This housing of a rod lock carries two rod bushes and an upright clamping cartridge, and bolts to a machine at -10 to 80 °C. Datum: the crossing of rod and cartridge axes.
- Cartridge: 65 mm, enters from above, rests 53 mm below datum. Its 56 mm end, 5 mm long, has two flats parallel to the rod, 46 mm apart, to be held within 1°.
- Press-in bushes, 36 mm, flanges 40 × 2 mm: seated 64.5 mm in front (24 mm body) and 50 mm behind (14 mm).
- Snap-in wiper, 42 × 10.7 mm: face 77.5 mm in front, bead 3 mm in.
- Machine: 60 mm centring hole in front; M10 screws on a 90 mm square (ends) or 60 × 90 mm (top, underside).
- Load: 7.5 kN along the rod, 51 mm below datum.
- Room 150 × 130 × 130 mm, mass 3.5 kg; 500 a year.

The mass limit settles the material. The block holds about 1.0 litre of metal: 2.7 kg in aluminium 6061-T6, nearly 8 kg in steel. At 500 a year it is milled from billet, then anodised.

The body is 105 × 118 × 118 mm, with a 60 mm collar, 25 mm long, as the centring spigot. Collar, wiper recess and both 36 mm bush seats are cut in one set-up, so the rod runs true to the spigot.

The cartridge seat is 65.12 mm, a sliding fit, and ends in a shoulder 6 mm thick. A 57 × 46.3 mm window through it takes the flats. They are 32 mm long with 0.3 mm of play, so the cartridge can turn about 0.5°.

The mounting holes run right through at 8.5 mm and are tapped M10 from both ends. The end threads stop at 16 mm, short of the upright holes. The two sets cross further in, so long bolts right through can use only one of them.

The model, in CadQuery:

```python
"""Block. Origin: on the cartridge's axis at the underside, 59 mm below the datum. X runs along the rod from front to rear, Z up."""

import cadquery as cq

BLOCK_L = 105
BLOCK_W = 118  # width and height
ROD_Z = BLOCK_W / 2
EDGE = 0.5
LEAD_IN = 1
COLLAR_D = 60
COLLAR_L = 25
CARTRIDGE_D = 65
SEAT_D = CARTRIDGE_D + 0.12  # 65 D9
SEAT_Z = 6  # the shoulder that the vented cartridge stands on
WINDOW_L, WINDOW_W, WINDOW_R = 57, 46.3, 12.5  # through the underside; its sides clock the base within 0.6 degrees
MOUNT_D, MOUNT_PITCH = 10, 1.5  # M10
MOUNT_CORE_D = MOUNT_D - MOUNT_PITCH  # right through, for M8 bolts; the two sets cross, so one is used at a time
MOUNT_SINK_D = 11
MOUNT_SQUARE = 90
MOUNT_ALONG = 60
END_THREAD_L = 16  # ends short of the upright holes
UPRIGHT_THREAD_L = 30
BUSH_D = 36  # H7 seats for flanged polymer bushes, diameters to ISO 3547
REAR_BUSH_L = 16
REAR_RECESS_D, REAR_RECESS_L = 41, 2.5
WIPER_D = 42  # H8 recess for a 32 x 42 x 10.7 snap-in wiper
WIPER_RECESS_L = 13
WIPER_GROOVE_D, WIPER_GROOVE_W, WIPER_GROOVE_DOWN = 44, 2.2, 3  # takes the wiper's bead

front = cq.Workplane(cq.Plane(origin=(-BLOCK_L / 2, 0, ROD_Z), xDir=(0, 1, 0), normal=(-1, 0, 0)))
rear = cq.Workplane(cq.Plane(origin=(BLOCK_L / 2, 0, ROD_Z), xDir=(0, 1, 0), normal=(1, 0, 0)))
top = cq.Workplane("XY", origin=(0, 0, BLOCK_W))
underside = cq.Workplane(cq.Plane(origin=(0, 0, 0), xDir=(1, 0, 0), normal=(0, 0, -1)))
mouth = front.workplane(offset=COLLAR_L)

block = (
    cq.Workplane("XY")
    .box(BLOCK_L, BLOCK_W, BLOCK_W, centered=(True, True, False))
    .edges()
    .chamfer(EDGE)
    .copyWorkplane(front)
    .circle(COLLAR_D / 2)
    .extrude(COLLAR_L)
    .faces("<X")
    .edges()
    .chamfer(LEAD_IN)
)

# Rod bore: one diameter for both bushes, with recesses for the wiper and the flanges
block = (
    block.copyWorkplane(mouth)
    .cskHole(WIPER_D, WIPER_D + 2 * EDGE, 90, depth=WIPER_RECESS_L)
    .copyWorkplane(mouth.workplane(offset=-WIPER_GROOVE_DOWN))
    .circle(WIPER_GROOVE_D / 2)
    .cutBlind(-WIPER_GROOVE_W)
    .copyWorkplane(mouth.workplane(offset=-WIPER_RECESS_L))
    .cskHole(BUSH_D, BUSH_D + 2 * EDGE, 90, depth=BLOCK_L + COLLAR_L)
    .copyWorkplane(rear)
    .cskHole(REAR_RECESS_D, REAR_RECESS_D + 2 * EDGE, 90, depth=REAR_RECESS_L)
    .copyWorkplane(rear.workplane(offset=-REAR_RECESS_L))
    .cskHole(BUSH_D, BUSH_D + 2 * EDGE, 90, depth=REAR_BUSH_L)
)

# Cartridge seat, and the window for the base's flats
window = cq.Workplane("XY").rect(WINDOW_L, WINDOW_W).extrude(SEAT_Z).edges("|Z").fillet(WINDOW_R)
block = (
    block.copyWorkplane(top)
    .cskHole(SEAT_D, SEAT_D + 2 * LEAD_IN, 90, depth=BLOCK_W - SEAT_Z)
    .cut(window)
)
window_rim = block.faces("<Z").val().innerWires()[0]
block = block.newObject(window_rim.Edges()).chamfer(EDGE)

# Mounting holes: drilled through, tapped from each end
for face, span, thread in (
    (front, MOUNT_SQUARE, END_THREAD_L),
    (rear, MOUNT_SQUARE, END_THREAD_L),
    (top, MOUNT_ALONG, UPRIGHT_THREAD_L),
    (underside, MOUNT_ALONG, UPRIGHT_THREAD_L),
):
    block = (
        block.copyWorkplane(face)
        .rarray(span, MOUNT_SQUARE, 2, 2)
        .cskHole(MOUNT_D, MOUNT_SINK_D, 90, depth=thread)
    )
for face, span in ((front, MOUNT_SQUARE), (top, MOUNT_ALONG)):
    block = (
        block.copyWorkplane(face)
        .rarray(span, MOUNT_SQUARE, 2, 2)
        .circle(MOUNT_CORE_D / 2)
        .cutBlind(-BLOCK_W)
    )

result = block
```
